- One of two folding blades of a 24 inch rotor that turns anticlockwise seen from above, at up to 6,000 rpm.
- Datum: the blade's pivot, 26.5 mm from the rotor axis.
- Pivot: a bronze bush, 14 mm across and 12.4 mm long, with a 15 x 3 mm knurled collar at mid-length. It is fixed in the blade; washers bear on its ends.
- Posts on the hub start 13.5 mm inboard of the pivot, 9 mm wide. The blade must turn 90 degrees each way past them.
- Lift: 59 N per blade at full speed. Allow about 2,400 N of outward pull, and prove it at twice that.
- Rain and damp storage; blades break often and must be cheap.
- 600 a year, plus spares.

Cheap, frequent replacement points to moulding, and the pull points to a filled plastic: nylon with 30% glass, moulded round the bush so its knurl locks in.

The eye has a 13 mm radius, which clears the posts by 0.5 mm (0.35 at the corners of the flat where the gate is trimmed), and is 12 mm thick. Its two sides hold about 138 mm², so 2,400 N gives 17 MPa on average, 35 in the proof. The bush ends stand 0.2 mm proud, so the washers never rub on nylon.

Three pockets, 3.5 mm wide, core the thick neck from below so it cools without sinking. Faces have 1 degree of draft for a two-plate mould.

Beyond the neck the blade widens to about 48 mm, and its twist falls from 17 degrees to 6 at the tip. Edges stay at least 0.9 mm thick so the nylon fills them. The blade rises outward from its eye, so the pull works against the lift's bending there. What remains needs a spin test.

The model, in CadQuery:

```python
"""Blade CCW. 24 x 10 inch, about its pivot; blades are paired by their moment about the rotor's axis."""

from math import radians, tan
import cadquery as cq

PIVOT = 26.5
ROOT_R, ROOT_T = 13, 12
ROOT_NECK, DRAFT, TIP_HOLLOW = 10.5, 1, (16, 14, -7.5)  # of the hollow tip: radius, and its centre beyond the tip and across
ROOT_GATE = (3.5, 6)  # wide and high, at the root's end
ROOT_POCKETS, ROOT_POCKET = [(7.8, -8.2), (12, 0), (7.8, 8.2)], (22, 3.5, 7.5)  # the neck is cored from below: where each pocket starts; its end, width and depth
BUSH_D = 14
BUSH_COLLAR = (15, 3)
BUSH_PROUD = 0.2
BLADE_ROWS = [
    (PIVOT + ROOT_NECK, ROOT_R, 0, -ROOT_R, 0, ROOT_T, ROOT_T),
    (46, 13.5, 4, -15.5, 2.2, 8, 6.2),
    (56, 14.5, 7, -20.5, 1.8, 5.3, 2.4),
    (70, 16, 10, -25.5, 0, 4.6, 1.1),
    (90, 18, 12, -27, -1.6, 4.3, 0.9),
    (120, 20, 12.8, -26, -1.2, 4.2, 0.9),
    (157, 21, 12.5, -24, 0.5, 3.9, 0.9),
    (193, 20.5, 11.6, -22.5, 2.4, 3.5, 0.9),
    (230, 18.5, 10.5, -20, 3.9, 3.1, 0.9),
    (262, 14.5, 9.2, -18, 4.6, 2.6, 0.9),
    (285, 8.5, 8.2, -17, 5.2, 2.1, 0.9),
    (304.5, -1, 7.2, -16, 5.6, 1.5, 0.9),
]
BLADE_SECTIONS = 34


def level(z):
    return cq.Workplane("XY", origin=(0, 0, z))


def bush_blank():
    collar_d, collar_t = BUSH_COLLAR
    collar = level((ROOT_T - collar_t) / 2).circle(collar_d / 2).extrude(collar_t)
    return level(-BUSH_PROUD).circle(BUSH_D / 2).extrude(ROOT_T + 2 * BUSH_PROUD).union(collar)


def blade_stations():
    """The blade's rows at even steps, on curves that never overshoot them."""
    rows = BLADE_ROWS
    rates = [[(v - u) / (b[0] - a[0]) for u, v in zip(a, b)] for a, b in zip(rows, rows[1:])]
    slopes = [rates[0], *([2 * p * q / (p + q) if p * q > 0 else 0 for p, q in zip(a, b)] for a, b in zip(rates, rates[1:])), rates[-1]]
    stations = []
    for i in range(BLADE_SECTIONS):
        radius = rows[0][0] + (rows[-1][0] - rows[0][0]) * i / (BLADE_SECTIONS - 1)
        k = max(j for j in range(len(rows) - 1) if rows[j][0] <= radius)
        h = rows[k + 1][0] - rows[k][0]
        t = (radius - rows[k][0]) / h
        stations.append([(1 + 2 * t) * (1 - t) ** 2 * a + t * (1 - t) ** 2 * h * p + t * t * (3 - 2 * t) * b + t * t * (t - 1) * h * q
                         for a, b, p, q in zip(rows[k], rows[k + 1], slopes[k], slopes[k + 1])])
    return stations


def aerofoil(radius, lead_y, lead_z, trail_y, trail_z, thickness, edge):
    """A flat-faced section, thickest at a third of the chord."""
    x, lean = radius - PIVOT, edge * tan(radians(DRAFT))
    back = [(0, 0), (0.04, 0.38), (0.12, 0.73), (0.22, 0.93), (0.34, 1), (0.5, 0.92), (0.66, 0.72), (0.83, 0.4), (1, 0)]
    crown = [cq.Vector(x, lead_y - lean + (trail_y - lead_y + 2 * lean) * t, lead_z + (trail_z - lead_z) * t + edge + (thickness - edge) * h) for t, h in back]
    lead, trail = cq.Vector(x, lead_y, lead_z), cq.Vector(x, trail_y, trail_z)
    return cq.Wire.assembleEdges([
        cq.Edge.makeLine(lead, crown[0]),
        cq.Edge.makeSpline(crown, parameters=[t for t, _ in back]),
        cq.Edge.makeLine(crown[-1], trail),
        cq.Edge.makeLine(trail, lead),
    ])


def root_cores():
    end, width, depth = ROOT_POCKET
    mouth = width + 2 * (depth + 1) * tan(radians(DRAFT))  # the width 1 below the root
    cores = level(-1)
    for x, y in ROOT_POCKETS:
        cores = cores.pushPoints([((x + end) / 2, y)]).slot2D(end - x + mouth, mouth)
    return cores.extrude(depth + 1, taper=DRAFT)


hollow, beyond, across = TIP_HOLLOW
root = (
    cq.Workplane("XY")
    .pushPoints([(ROOT_NECK, 0)])
    .slot2D(2 * ROOT_NECK + 2 * ROOT_R, 2 * ROOT_R)
    .extrude(ROOT_T, taper=DRAFT)
    .cut(cq.Workplane("YZ", origin=(ROOT_NECK, 0, 0)).rect(4 * ROOT_R, 4 * ROOT_T).extrude(4 * ROOT_R))
)
aerofoils = cq.Solid.makeLoft([aerofoil(*row) for row in blade_stations()])
tip = level(-ROOT_T).center(BLADE_ROWS[-1][0] - PIVOT + beyond, across).circle(hollow).extrude(2 * ROOT_T)
gate = (
    cq.Workplane("XY")
    .center(1 - ROOT_R, 0)
    .rect(2, ROOT_GATE[0] + 0.4)  # a flat where the gate is trimmed
    .extrude(ROOT_GATE[1] + 0.5, taper=DRAFT / 2)
)

result = (
    root.union(cq.Workplane(obj=aerofoils))
    .cut(tip)
    .union(gate)
    .cut(bush_blank())
    .cut(root_cores())
)
```
